- Closes the front of an electronics box on a rover, against dust and fingers; it comes off for service.
- Datum: middle of the box floor's underside; x across, z up.
- The box is a bent sheet channel: its underside is level to x = ±68, rises to z = 26, runs out to x = ±130 and then rises as side walls.
- Six M4 threads in its folded tabs, at (±48, 8), (±106, 34) and (±122, 68). Several bends lie between them, so they scatter by a few tenths.
- The deck's top is at z = 92, with a recess 260.6 mm wide and 3.2 mm deep for this part.
- Tyres begin at x = ±137.
- Occasional knocks against furniture. 300 a year.

The opening is flat, so a flat plate closes it and nothing has to be bent to match the channel. I cut it by laser from 3 mm 5052, which nearly fills the deck's recess, resists knocks and needs no stiffening folds. Tumbling and black powder coating take away the sharp edges.

The outline follows the channel's step. It is 260 mm wide above z = 26 and 170 mm below, where the channel is 136 mm wide. The top edge ends flush with the deck at 92 mm. Outer corners are rounded by 1 or 2 mm.

The six holes are 5 mm instead of the usual 4.5 mm for M4. The tabs lie across several bends whose errors add up, and the wider holes take that scatter without filing.

The part in build123d (millimetres):

```python
"""Front plate, drawn lying flat: x runs across as in the brief, y is the brief's height z, and the plate's back, which meets the tabs, is at z = 0."""

import math
from build123d import *

CLEAR = {3: 3.4, 4: 4.5, 5: 5.5, 6: 6.6}  # clearance holes, ISO 273 medium
BOX_W = 260
BOX_H = 92
STEP_H = 26
SKIRT_W = 170
END_T = 3
TAB_HOLE_H = 8
FLOOR_TAB_X, STEP_TAB_X, WALL_TAB_H = 48, 106, 68
TABS = [tab for s in (-1, 1) for tab in ((s * FLOOR_TAB_X, 0, 0), (s * STEP_TAB_X, STEP_H, 0), (s * BOX_W / 2, WALL_TAB_H, -90 * s))]  # root x, root z, lean
END_SCREWS = [(x + TAB_HOLE_H * math.sin(math.radians(a)), z + TAB_HOLE_H * math.cos(math.radians(a))) for x, z, a in TABS]


def outline(corners):
    """A closed outline through (x, y) or (x, y, corner radius), facing +z."""
    points = [c[:2] for c in corners]
    if sum(a[0] * b[1] - a[1] * b[0] for a, b in zip(points, points[1:] + points[:1])) < 0:
        points.reverse()
    with BuildSketch() as sketch:
        Polygon(*points, align=None)
        for x, y, radius in (c for c in corners if len(c) == 3):
            fillet(sketch.vertices().sort_by_distance((x, y, 0))[0], radius)
    return sketch.sketch


half = [(SKIRT_W / 2, 0, 2), (SKIRT_W / 2, STEP_H, 1), (BOX_W / 2, STEP_H, 2), (BOX_W / 2, BOX_H, 1)]
with BuildPart() as plate:
    extrude(outline(half + [(-x, z, r) for x, z, r in half[::-1]]), END_T)
    with Locations(END_SCREWS):
        Hole(CLEAR[4] / 2 + 0.25)  # wider, as the tabs lie across several bends

result = plate.part
```
